The electronics bay of a racing drone is open at its sides, and branches or gravel can reach the boards. A guard is needed on each side, the same part turned round.

- Datum: the frame's middle, at the top of the arm braces.
- Supports: two standoffs at (12.8, ±46.5), 5 mm across and 25 mm tall, each with a 6 mm foot 3 mm high. The guard goes in before the deck closes the bay.
- Boards up to 40 mm square are centred on the datum.
- Nuts 1.5 mm high stand on the braces at (23, ±35.2). Motor wires come in over the braces and must pass the guard.
- Propeller blades sweep 21 mm above the datum.
- Loads are knocks from the side, with no steady load.
- No extra fasteners; 100,000 a year.

A knock should be absorbed and not passed to the boards, so the guard is a flexible rail in TPU, injection moulded. Its inner face stands 32 mm from the centre line, which leaves 12 mm of travel before it reaches a 40 mm board. It spans from 5 mm below the datum to 13 mm above, well under the blades.

Curved straps, 2.2 mm thick and 6.5 mm high, lead from the rail to a ring on each standoff. They start 3 mm up, so the motor wires pass beneath, and the rings rest on the standoffs' feet.

Each ring grips with 0.3 mm of interference over its lowest 3 mm only. Above that the bore opens to 8.2 mm, which keeps the push-on force low.

The rail is thickest along a crease level with the straps' lower edge and thins both ways, so the mould can part there.

The model, in CadQuery:

```python
"""Side guard."""

import math
import cadquery as cq

MID_POST = (12.8, 46.5)
LEAD_IN = 0.3
RING_GRIP = 0.3
DRAFT = 1  # degrees, on the moulded pieces: walls
LEAN = math.tan(math.radians(DRAFT))
POST_D = 5
FOOT_H = 3
RAIL_X, RAIL_T, RAIL_TOP_T, RAIL_LOW_T, RAIL_LOW, RAIL_HIGH = 34.5, 2.5, 1.9, 1.3, -5, 13
RAIL_END, RAIL_TOP_END, RAIL_LOW_END = 23, 18.5, 14
STRAP_T, STRAP_H, RING_D, RING_MOUTH = 2.2, 6.5, 11, 8.2
RING_LAND = 3  # only so much of each ring grips its standoff, with about 20 N
STRAP = [(33.1, 21.6), (16.5, 30.5), (14.5, 42)]
STRAP_BEND = 14


def mouths(part, d):
    """The rims of the holes of one diameter, on the lowest face."""
    return part.edges("%CIRCLE").filter(lambda e: abs(2 * e.radius() - d) < 0.01).edges("<Z")


def ring_mouth():
    """The wide upper part of the bore of a ring."""
    depth = STRAP_H - RING_LAND
    return cq.Solid.makeCone(
        RING_MOUTH / 2 - LEAN * depth,
        RING_MOUTH / 2,
        depth,
        pnt=cq.Vector(*MID_POST, FOOT_H + RING_LAND),
        dir=cq.Vector(0, 0, 1),
    )


inside = RAIL_X - RAIL_T
side = [(RAIL_LOW_END, RAIL_LOW), (RAIL_END, FOOT_H), (RAIL_END - LEAN * STRAP_H, FOOT_H + STRAP_H), (RAIL_TOP_END, RAIL_HIGH)]
low, high = inside + LEAN * (FOOT_H - RAIL_LOW), inside + LEAN * (RAIL_HIGH - FOOT_H)

section = (
    cq.Workplane("XZ")
    .polyline([(low, RAIL_LOW), (low + RAIL_LOW_T, RAIL_LOW), (RAIL_X, FOOT_H), (high + RAIL_TOP_T, RAIL_HIGH), (high, RAIL_HIGH), (inside, FOOT_H)])
    .close()
    .extrude(RAIL_END, both=True)
)
rail = (
    cq.Workplane("YZ", origin=(inside, 0, 0))
    .polyline(side + [(-y, z) for y, z in reversed(side)])
    .close()
    .extrude(RAIL_T)
    .intersect(section)
)

# The strap and its ring share one outline, which is then drawn up with draft
path = cq.Wire.makePolygon([cq.Vector(x, y, FOOT_H) for x, y in STRAP]).fillet(STRAP_BEND)
strap = (
    cq.Workplane("XY", origin=(0, 0, FOOT_H))
    .newObject(path.offset2D(STRAP_T / 2))
    .toPending()
    .extrude(STRAP_H)
    .moveTo(*MID_POST)
    .circle(RING_D / 2)
    .extrude(STRAP_H)
    .faces("<Z")
    .wires()
    .toPending()
    .extrude(STRAP_H, combine=False, taper=DRAFT)
    .cut(cq.Workplane(obj=ring_mouth()))
)
bore = (
    cq.Workplane("XY", origin=(0, 0, FOOT_H))
    .moveTo(*MID_POST)
    .circle((POST_D - RING_GRIP) / 2)
    .extrude(STRAP_H)
)
strap = strap.cut(bore)
strap = mouths(strap, POST_D - RING_GRIP).chamfer(LEAD_IN)

guard = rail.union(strap).union(strap.mirror("XZ"))

result = guard
```
